A 28 mm cable harness leaves a robot's upper arm on the elbow axis and must reach the elbow housing on the arm's far side; this duct turns with the elbow and leads it there, sealed against hosing. From the elbow axis, in mm (x forward, z up, y outward), the arm's seal track is at y = 165, for an axial seal 92x104x8 squeezed by 1 round an 88 mm cable hole; the housing's face is at y = 74, with M5 threads on arcs of 55 mm radius about (138, 140) at -72°, -38°, 0°, 38° and 80° and about (116, 138) at 100°, 132° and 278°, and 5 mm dowels, a round one at 19° on the first arc and a diamond one at 200° on the second. The arm between, 66 in radius at the axis and about 100 wide below, swings through 276°. A cover closes the duct at y = 192, and a cable connector needs M4 threads at (34, 115) and (58, 76), y = 184. 1,000 a year.

The duct has to pass outside the arm and then cross its plane, so it is a shallow tray with a tube at one end. The tray lies at y = 168, 3 mm clear of the seal track. The tube drops to the housing at least 115 mm from the elbow axis, well outside the arm's 66 mm hub, and narrows away from the housing to leave more swing.

A bent hollow shape like this suits sand casting in A356 between an inner and an outer core. It carries only cables, so it needs no heat treatment. Walls are 5 mm in the tray and about 6 in the tube, which thins to under 4 on its front side next to the tray.

The seal sits in a 104 mm bore, 4 mm deep, whose shoulder at y = 172 stands 7 mm from the track; the 8 mm seal is thus squeezed by 1. A 7 mm flange takes the M5 screws and both dowels, which keep the seal centred. Eight M4 threads round the rim hold the cover; with it off, the harness can be drawn through the cable hole and the tube from outside. The faces to the housing and the cover take a liquid gasket.

The part in CadQuery (millimetres):

```python
"""Elbow duct. Leads the harness from the outer end of the J3 axis, across the upper arm's plane, into the elbow."""

import math
import cadquery as cq

DRAFT = 1.5
LEAD_IN = 0.5
SHELL_STOCK = 3
PITCH = {3: 0.5, 4: 0.7, 5: 0.8, 6: 1, 8: 1.25, 10: 1.5, 12: 1.75, 16: 2, 20: 2.5}
CLEAR = {3: 3.4, 4: 4.5, 5: 5.5, 6: 6.6, 8: 9, 10: 11, 16: 18}
DRILL_POINT = 140


def polar(r, angle, centre=(0, 0)):
    return centre[0] + r * math.cos(math.radians(angle)), centre[1] + r * math.sin(math.radians(angle))


J3_HUB = (66, 165, 88)
DUCT_WALL = 5
SEAL_SEAT = 4
SEAL_FLOOR = 8
DUCT_DOWEL = (5, 12, 7)
ELBOW_DUCT = [(0, 0, 72), (160, 15, -84), (116, 138, 42), (150, -40, 222)]
ELBOW_Y = (168, 192, 236)
ELBOW_SCREWS = [polar(67.5, a) for a in (-8, -75, 195)] + [(-18.5, 97), (52.5, 154.5), (137, 169), (113.5, 90.5), (80, 52.5)]
ELBOW_SEAL = (92, 104, 8)
ELBOW_PORT, ELBOW_PORT_R, ELBOW_PORT_Y, ELBOW_FLANGE_T = [(138, 140), (116, 138)], 62, 74, 7
ELBOW_TUBE = [(80, [(136, 140, 47), (116, 138, 47)]), (125, [(130, 140, 42), (106, 134, 42)]), (169, [(115, 138, 38), (88, 126, 38)])]
ELBOW_PORT_SCREWS = [polar(55, a, ELBOW_PORT[0]) for a in (-72, -38, 0, 38, 80)] + [polar(55, a, ELBOW_PORT[1]) for a in (100, 132, 278)]
ELBOW_DOWELS = [polar(55, a, centre) for a, centre in zip((19, 200), ELBOW_PORT)]
JUNCTION_AT = (40, 92)
JUNCTION_Y = 184
JUNCTION_ANGLE = 32
JUNCTION_EARS = (7, 23, 3)
JUNCTION_SCREWS = [polar(s * JUNCTION_EARS[1], JUNCTION_ANGLE + 90, polar(JUNCTION_EARS[0], JUNCTION_ANGLE, JUNCTION_AT)) for s in (-1, 1)]


def tangents(circles):
    """For each circle, the angle of the outward normal where the outline arrives and where it leaves."""
    leave = [math.atan2(b[1] - a[1], b[0] - a[0]) - math.acos((a[2] - b[2]) / math.dist(a[:2], b[:2])) for a, b in zip(circles, circles[1:] + circles[:1])]
    return [(a, a + (b - a) % math.tau if c[2] > 0 else a - (a - b) % math.tau) for c, a, b in zip(circles, leave[-1:] + leave[:-1], leave)]


def inset(circles, d):
    """The outline moved inward."""
    return [(u, v, r - d) for u, v, r in circles]


def outline(circles, level):
    arcs = [[cq.Vector(u + r * math.cos(t), level, v + r * math.sin(t)) for t in (a, (a + b) / 2, b)] for (u, v, r), (a, b) in zip(circles, tangents(circles))]
    return cq.Wire.assembleEdges([e for arc, after in zip(arcs, arcs[1:] + arcs[:1]) for e in (cq.Edge.makeThreePointArc(*arc), cq.Edge.makeLine(arc[2], after[0]))])


def lofted(sections, ruled=False):
    return cq.Workplane(obj=cq.Solid.makeLoft([outline(circles, level) for level, circles in sections], ruled))


def lean(height, angle=DRAFT):
    return abs(height) * math.tan(math.radians(angle))


def mound(circles, start, end, edge=0):
    """The outline at start, drafted down toward end, where its edge is rounded."""
    solid = lofted([(start, circles), (end, inset(circles, lean(end - start)))], ruled=True)
    return solid.faces("<Y").edges().fillet(edge) if edge else solid


def across(level):
    """The plane across Y at that level; it extrudes toward -Y."""
    return cq.Workplane("XZ", origin=(0, level, 0))


def turned(profile, points=((0, 0),)):
    """Solids of revolution about axes along Y; profile: (radius, level)."""
    solid = cq.Workplane("XY").polyline(profile).close().revolve(360, (0, 0, 0), (0, 1, 0)).val()
    return cq.Compound.makeCompound([solid.translate(cq.Vector(x, 0, z)) for x, z in points])


def boss(d, free, root, points=((0, 0),), draft=2):
    """Drafted columns, d across at their free end."""
    return turned([(0, free), (d / 2, free), (d / 2 + lean(root - free, draft), root), (0, root)], points)


def tap(top, m, depth, points):
    """Threads at their major diameter, drilled three pitches deeper."""
    end, core = top - depth, round(m - PITCH[m], 1)
    bottom = end - 3 * PITCH[m]
    tip = bottom - core / 2 / math.tan(math.radians(DRILL_POINT / 2))
    return turned([(0, tip), (core / 2, bottom), (core / 2, end), (m / 2, end), (m / 2, top), (0, top)], points)


floor, seam, _ = ELBOW_Y
rim = seam + SHELL_STOCK

# casting: the tube blends into the duct's floor and ends in the port's flange
casting = lofted(ELBOW_TUBE).union(mound(ELBOW_DUCT, rim, floor, edge=2))
joint = casting.faces("|Y").faces(">Y[1]").val().innerWires()[0].Edges()
casting = casting.newObject(joint).fillet(5)
port = [(*p, ELBOW_PORT_R) for p in ELBOW_PORT]
casting = casting.union(mound(port, ELBOW_PORT_Y + ELBOW_FLANGE_T, ELBOW_PORT_Y - SHELL_STOCK))

# room inside, less the bosses that stand in it
ends = [ELBOW_PORT_Y - SHELL_STOCK - 1, ELBOW_TUBE[1][0], floor + DUCT_WALL + 1]
room = (
    mound(inset(ELBOW_DUCT, DUCT_WALL), rim + 1, floor + DUCT_WALL)
    .union(lofted([(y, inset(circles, DUCT_WALL + 1)) for y, (_, circles) in zip(ends, ELBOW_TUBE)]))
    .cut(boss(2 * ELBOW_DUCT[0][2], floor + SEAL_FLOOR, floor))
    .cut(boss(12, JUNCTION_Y + 2, floor, JUNCTION_SCREWS))
    .cut(boss(11, rim + 2, floor, ELBOW_SCREWS))
)
duct = casting.cut(room)

# cover face and cover screws
duct = duct.cut(across(seam).rect(600, 600).extrude(-8))
duct = duct.cut(tap(seam, 4, 10, ELBOW_SCREWS))

# The cable hole in the duct's floor, and round it the seat whose shoulder backs the seal
duct = duct.cut(across(floor - 1).circle(J3_HUB[2] / 2).extrude(-(SEAL_FLOOR + 1)))
seat_r = ELBOW_SEAL[1] / 2
duct = duct.cut(turned([(0, floor + SEAL_SEAT), (seat_r, floor + SEAL_SEAT), (seat_r, floor + LEAD_IN), (seat_r + LEAD_IN, floor), (0, floor)]))

# spot faces and connector screws
duct = duct.cut(across(JUNCTION_Y).pushPoints(JUNCTION_SCREWS).circle(14 / 2).extrude(-3))
duct = duct.cut(tap(JUNCTION_Y, 4, 8.5, JUNCTION_SCREWS))

# elbow face, screw holes and dowel holes
duct = duct.cut(across(ELBOW_PORT_Y).rect(600, 600).extrude(8))
duct = duct.cut(across(ELBOW_PORT_Y).pushPoints(ELBOW_PORT_SCREWS).circle(CLEAR[5] / 2).extrude(-(ELBOW_FLANGE_T + 1)))
duct = duct.cut(across(ELBOW_PORT_Y).pushPoints(ELBOW_DOWELS).circle(DUCT_DOWEL[0] / 2).extrude(-(ELBOW_FLANGE_T + 1)))

result = duct
```
